- Rear end stop for a motor-driven sliding table; 300 needed a year.
- Datum: module centre line x = 0, bed underside z = 0, bed's rear end y = 292. The stopping face must stand at y 182.
- Two urethane bumpers on the carriage, 10 mm across, strike at x ±45.75, z 17.
- A full table brings 1.7 J at 600 mm/s. Allow a peak of 1.1 kN, shared by both bumpers.
- The bed's floor is at z 4. Two M5 threads lie below it at x ±32, y 190.
- A running belt passes through the middle, within x ±12 and up to z 15.
- Ridges on the bed occupy x 42 to 50 on each side, up to z 10. A rail shoulder ends at x 21, z 6. The rails, x 21 to 33 on each side, end at y 179.
- A fixed cover closes the space at z 25; from x 51.5 outward its edges hang down to z 20.
- A 3 mm sensor lead runs under the stop at x 0, between the belt's two runs. It climbs from z 6 at y 190 to z 17 at y 221, where it goes down through the bed.
- Flux smoke, occasional hard stops.

The bumpers strike outside the only places where a foot can stand, and the belt runs between them. So the stop is a bridge with two feet and two short arms.

Each foot fills x 23 to 41, clear of the rail shoulder and 1 mm inside the bed's ridge. The arm steps over the ridge at z 11 and reaches x 50.75, so it backs the whole bumper. A 6 mm web joins both sides over the belt, with its top at z 23, 2 mm below the cover.

It is milled from 6061 and anodised, with one profile over its 20 mm length. The M5 heads sink 6 mm into the top. The blow acts 13 mm above the feet and the screws stand 12 mm ahead of the rear edge, so each carries about 1,100 × 13 / 12 / 2 = 600 N, light work for an M5.

The model, in CadQuery:

```python
"""Y stop. Bridges the belt; the carriage's rear bumpers meet its ends."""

import cadquery as cq

CLEARANCE = {3: 3.4, 4: 4.5, 5: 5.5, 8: 9}
COUNTERBORE = {3: (6, 3), 4: (8, 4.2), 5: (9.5, 6), 8: (14, 8.2)}
GUIDES = {  # rail width, rail height, hole pitch, screw, seat; block width, length, top, holes across and along, thread depth
    15: (15, 12.5, 60, 4, 7.2, 34, 57, 24, (26, 26), 6),  # EGH15CA on EGR15U
    12: (12, 8, 25, 3, 3.5, 27, 34.7, 13, (20, 15), 3.5),  # MGN12C
    9: (9, 6.5, 20, 3, 3, 20, 29, 10, (15, 10), 3),  # MGN9C
}
BUMPER_D = 10
BUMPER_L = 12
BED_T = 4
Y_TRAVEL = (-180, 120)
CARRIAGE_L = 100
CARRIAGE_T = 6
WING_Z = (11, 18)
WEB_X = (42, 49.5)
CARRIAGE_Z = BED_T + GUIDES[12][7]
Y_BUMPER_X = sum(WEB_X) / 2
Y_STOP, Y_STOP_L, Y_STOP_FOOT, Y_STOP_SCREW = Y_TRAVEL[1] + CARRIAGE_L / 2 + BUMPER_L, 20, (23, 41), (32, 8)


def both_sides(half):
    """A symmetric outline from its right half."""
    return half + [(-x, z) for x, z in reversed(half)]


Y_STOP_SCREWS = [(x, Y_STOP + Y_STOP_SCREW[1]) for x in (-Y_STOP_SCREW[0], Y_STOP_SCREW[0])]

(inner, outer), end, top = Y_STOP_FOOT, Y_BUMPER_X + BUMPER_D / 2, CARRIAGE_Z + CARRIAGE_T

result = (
    cq.Workplane("XZ", origin=(0, Y_STOP + Y_STOP_L, 0))
    .polyline(both_sides([(inner, CARRIAGE_Z), (inner, BED_T), (outer, BED_T), (outer, WING_Z[0]), (end, WING_Z[0]), (end, top)]))
    .close()
    .extrude(Y_STOP_L)
    .faces(">Z")
    .workplane(origin=(0, 0, top))
    .pushPoints(Y_STOP_SCREWS)
    .cboreHole(CLEARANCE[5], *COUNTERBORE[5])
)
```
